This is the fixed core of a drone's lift motor, an outrunner that turns the propeller directly. It carries the stator outside and the shaft's bearings inside. Heights are from the mounting face.

- Mount: a 40.2 mm hole on the axis and four 5.5 mm holes on a 56 mm circle, with M5 screws from below.
- Stator: 40.06 mm bore, 26 mm high, its underside 15 mm up; bonded on.
- Bearings: two, 15 × 32 × 9 mm, as far apart as the room allows.
- The turning bell's hub comes down to 44 mm, with a 1 mm spring washer on the upper bearing.
- The shaft is pulled up with 325 N, through the lower bearing. The stator reacts 17 N m.
- Spray mist, 0 to 55 °C; 4,000 a year.

Everything here is round and shares one axis, so it's a tower with a flange. I forge the blank in 6061-T6, which saves turning a 68 mm bar down to a 40 mm tower 4,000 times a year, and then turn it from both ends.

The tower runs from 3 mm below the mounting face, where it centres in the mount's hole, to 43 mm above. With a bearing flush at each end, their middles are 37 mm apart. The seats are 31.98 mm for a light press, with 4 mm of wall.

Between them the bore narrows to 29 mm. Lift pushes the lower bearing up against that shoulder: 325 N on about 144 mm² is 2.3 MPa.

The flange is 68 mm across and 7 mm thick, threaded M5 right through. Each screw takes 17 / (4 × 0.028) = 152 N from the torque. A 44 mm collar ends 15 mm up and sets the stator's height.

The part in build123d (millimetres):

```python
"""Motor base. The mounting face lies at Z = 27."""

import math
from collections import namedtuple
from build123d import *

ADD = Mode.ADD
CUT = Mode.SUBTRACT
UP = (0, 0, 1)
Bore = namedtuple("Bore", "at along d depth kind", defaults=["drill"])  # kind: drill, tap or ream


def polar(radius, angle):
    return radius * math.cos(math.radians(angle)), radius * math.sin(math.radians(angle))


def ring_of(diameter, count, start=45):
    return [polar(diameter / 2, start + 360 * k / count) for k in range(count)]


def rounded_path(points, radii, closed=False):
    """Straights through the points, with a tangent arc at each corner that has a radius."""
    points, stops = [Vector(*p) for p in points], []
    for k, (p, r) in enumerate(zip(points, radii)):
        if not r or not closed and k in (0, len(points) - 1):
            stops.append([p])
            continue
        a, b = (points[k - 1] - p).normalized(), (points[(k + 1) % len(points)] - p).normalized()
        half = math.radians(a.get_angle(b)) / 2
        stops.append([p + a * (r / math.tan(half)), p + (a + b).normalized() * (r / math.sin(half) - r), p + b * (r / math.tan(half))])
    edges = []
    for here, there in zip(stops, stops[1:] + stops[:closed]):
        if len(here) == 3:
            edges.append(Edge.make_three_point_arc(*here))
        if (there[0] - here[-1]).length > 1e-6:
            edges.append(Edge.make_line(here[-1], there[0]))
    return Wire(edges)


def outline(corners, radius=0, on=Plane.XY):
    """A face from corners (x, y) or (x, y, radius of its own)."""
    if sum(p[0] * q[1] - q[0] * p[1] for p, q in zip(corners, [*corners[1:], corners[0]])) < 0:
        corners = corners[::-1]
    return on * Face(rounded_path([c[:2] for c in corners], [c[2] if len(c) > 2 else radius for c in corners], closed=True))


def spun(profile, mode=ADD, at=Location()):
    """Revolves corners (radius, z) about the Z axis of a place."""
    return add(at * Solid.revolve(outline(profile, on=Plane.XZ), 360, Axis.Z), mode=mode)


def drilled(bores):
    for bore in bores:
        add(Solid.make_cylinder(bore.d / 2, bore.depth, Plane(bore.at, z_dir=bore.along)), mode=CUT)


MOUNT_TOP = 27
STACK_Z = (42, 68)
BASE_D, BASE_T, TOWER_D, BASE_PILOT, BASE_WAIST = 68, 7, 40, 3, 29
MOTOR_SCREWS = ring_of(56, 4)
BEARING_D = 32
BEARING_W = 9
TOWER_FOOT, TOWER_TOP = MOUNT_TOP - BASE_PILOT, 70
BASE_TOP = MOUNT_TOP + BASE_T
BASE_OUTSIDE = [(TOWER_D / 2 - 0.5, TOWER_FOOT), (TOWER_D / 2, TOWER_FOOT + 0.5), (TOWER_D / 2, MOUNT_TOP), (BASE_D / 2, MOUNT_TOP), (BASE_D / 2, BASE_TOP), (TOWER_D / 2 + 2, BASE_TOP),
                (TOWER_D / 2 + 2, STACK_Z[0]), (TOWER_D / 2, STACK_Z[0]), (TOWER_D / 2, TOWER_TOP - 0.5), (TOWER_D / 2 - 0.5, TOWER_TOP)]
BEARING_SEAT = (BEARING_D - 0.02) / 2
BASE_INSIDE = [(BEARING_SEAT + 0.5, TOWER_TOP), (BEARING_SEAT, TOWER_TOP - 0.5), (BEARING_SEAT, TOWER_TOP - BEARING_W), (BASE_WAIST / 2, TOWER_TOP - BEARING_W),
               (BASE_WAIST / 2, TOWER_FOOT + BEARING_W), (BEARING_SEAT, TOWER_FOOT + BEARING_W), (BEARING_SEAT, TOWER_FOOT + 0.5), (BEARING_SEAT + 0.5, TOWER_FOOT)]
BASE_THREADS = [Bore((x, y, MOUNT_TOP), UP, 5, BASE_T, "tap") for x, y in MOTOR_SCREWS]

with BuildPart() as base:
    spun(BASE_OUTSIDE + BASE_INSIDE)
    drilled(BASE_THREADS)

result = base.part
```
